Design the rear one of two plates that hold the last pair of arms on a drone's spine. Datum: centreline x = 0, arm axis height z = 0.

Its front face bears on 38 mm thick blocks. 25 mm rails pass through at x = ±60, z = −25, with M4 bolts 15 mm to either side at z = −9. Each arm axis starts at x = ±96, 19 mm ahead of that face, and runs outward and 45° back. The arm's own 38 mm block starts 25 mm along the axis. From the block's start, its M4 bolts are at (34, 17), (12, −22) and (75, −24), and a close-fitting M4 pin at (45, 0).

A 2 mm deck rests at z = 8 and has 21.6 mm wide windows at x = ±60. Cables run below z = −65. Each rotor lifts with up to 105 N, 550 mm along its axis, shared with the front plate. One a year, used outdoors.

One folded sheet can follow both the spine and the swept arms, with no joint at the knee. I use 3 mm 5052-H32, which folds 45° over a 3 mm inside radius. For a single piece, laser cutting and a press brake need no tooling.

The web is 70 mm deep, from z = −62 to the deck at 8, and keeps that depth through the fold. Beyond it the ear tapers toward the block. Its narrowest section, about 46 mm deep at the first bolt, sees 105 N × 513 mm = 54 N m across both plates, or about 29 MPa. The inside corners there are rounded to R12.

Small tabs rise 3 mm into the deck's windows and locate it. Rail holes are 26 mm, so the plate itself never bears on a rail. A 32 mm hole and two slots near mid-depth save mass where bending stress is low, and two windows lighten each ear.

CAD program (CadQuery, mm):

```python
"""Tail rear bulkhead."""

import math
import cadquery as cq

TUBE_D = 25
METAL_T = 3
BEND_R = 3
M4_CLEAR = 4.5
M4_CLOSE = 4.2
KNEE_X = 96
STATIONS = [(-705, 0, 0, 359), (-340, 0, 0, 869), (71, 15, 14, 806), (376, 45, 25, 550)]
BAY = 38  # between the two bulkheads of a station
UPPER_X, UPPER_Z = 60, -25  # rails, from the arms' plane
PLATE_Z = 8
WEB_LOW, TAB_HALF, TAB_TOP = -62, 10, 11  # the tail's 45 degree folds keep the web's full depth
NECK_R = 12  # inside corners of the neck, which carries the arm's moment
EAR = [(12, -33), (85, -33), (85, -22), (42, 24), (26, 24), (6, PLATE_Z)]
EAR_WINDOWS = [[(22, -24), (38, -24), (38, 4), (31, 4), (22, -6)], [(50, -24), (65, -24), (65, -15), (56, -5), (50, -5)]]
ROOT_BOLTS = [(34, 17), (12, -22), (75, -24)]
ROOT_PIN = 45  # a bolt through ears, block and tube clocks the arm and keeps it in
COLLAR_BOLT_X, COLLAR_BOLT_Z = 15, 16


def both_sides(half):
    """An outline that is symmetric about x = 0, from its right half."""
    return [*half, *[(-x, y) for x, y in reversed(half)]]


def sheet():
    """The back of the metal; extrude by METAL_T to go through it."""
    return cq.Workplane("XZ", origin=(0, METAL_T / 2, 0))


def make_web(half):
    """The flat middle of a bulkhead, out to x = half."""
    tab = [(UPPER_X + TAB_HALF, PLATE_Z), (UPPER_X + TAB_HALF, TAB_TOP), (UPPER_X - TAB_HALF, TAB_TOP), (UPPER_X - TAB_HALF, PLATE_Z)]
    rails = [(UPPER_X, UPPER_Z), (-UPPER_X, UPPER_Z)]
    collar_bolts = [(x + dx, z + COLLAR_BOLT_Z) for x, z in rails for dx in (COLLAR_BOLT_X, -COLLAR_BOLT_X)]
    return (
        sheet().polyline(both_sides([(half, WEB_LOW), (half, PLATE_Z), *tab])).close().extrude(METAL_T)
        .cut(sheet().pushPoints(rails).circle(TUBE_D / 2 + 0.5).extrude(METAL_T))
        .cut(sheet().pushPoints(collar_bolts).circle(M4_CLEAR / 2).extrude(METAL_T))
        .cut(sheet().center(0, UPPER_Z).circle(16).extrude(METAL_T))
        .cut(sheet().pushPoints([(-27, UPPER_Z), (27, UPPER_Z)]).slot2D(30, 10, 90).extrude(METAL_T))
    )


def make_ear(neck):
    """The ear that holds a root block, x from the end of the bend; the block starts at x = neck."""
    start = [(0, PLATE_Z), (0, WEB_LOW)]  # a deep neck slopes up at once
    ear = (
        sheet().polyline([*start, *[(neck + x, z) for x, z in EAR]]).close().extrude(METAL_T)
        .edges("|Y").filter(lambda e: neck + 1 < e.Center().x < neck + 20).fillet(NECK_R)
        .edges("|Y").filter(lambda e: e.Center().x > neck + 24).fillet(4)
        .cut(sheet().center(neck, 0).pushPoints(ROOT_BOLTS).circle(M4_CLEAR / 2).extrude(METAL_T))
        .cut(sheet().center(neck + ROOT_PIN, 0).circle(M4_CLOSE / 2).extrude(METAL_T))
    )
    for corners in EAR_WINDOWS:
        window = sheet().polyline([(neck + x, z) for x, z in corners]).close().extrude(METAL_T)
        ear = ear.cut(window.edges("|Y").fillet(3))
    return ear


def bulkhead_sizes(station, face):
    """Sweep, half width of the web, and length of the ear's neck; face is -1 for the front bulkhead, 1 for the rear one."""
    _, sweep, root, _ = STATIONS[station]
    lean = math.tan(math.radians(sweep / 2))
    corner, tangent = face * (BAY + METAL_T) / 2 * lean, (BEND_R + METAL_T / 2) * lean
    return sweep, KNEE_X - corner - tangent, root - corner - tangent


station = 3
face = 1

sweep, half, neck = bulkhead_sizes(station, face)
bend_y = BEND_R + METAL_T / 2

ear = make_ear(neck).translate((half, 0, 0)).rotate((half, bend_y, 0), (half, bend_y, 1), sweep)
bend = (
    cq.Workplane("YZ", origin=(half, 0, 0))
    .center(0, (PLATE_Z + WEB_LOW) / 2)
    .rect(METAL_T, PLATE_Z - WEB_LOW)
    .revolve(sweep, (bend_y, 0, 0), (bend_y, 1, 0))
)
side = ear.union(bend)

result = make_web(half).union(side).union(side.mirror("YZ"))
```
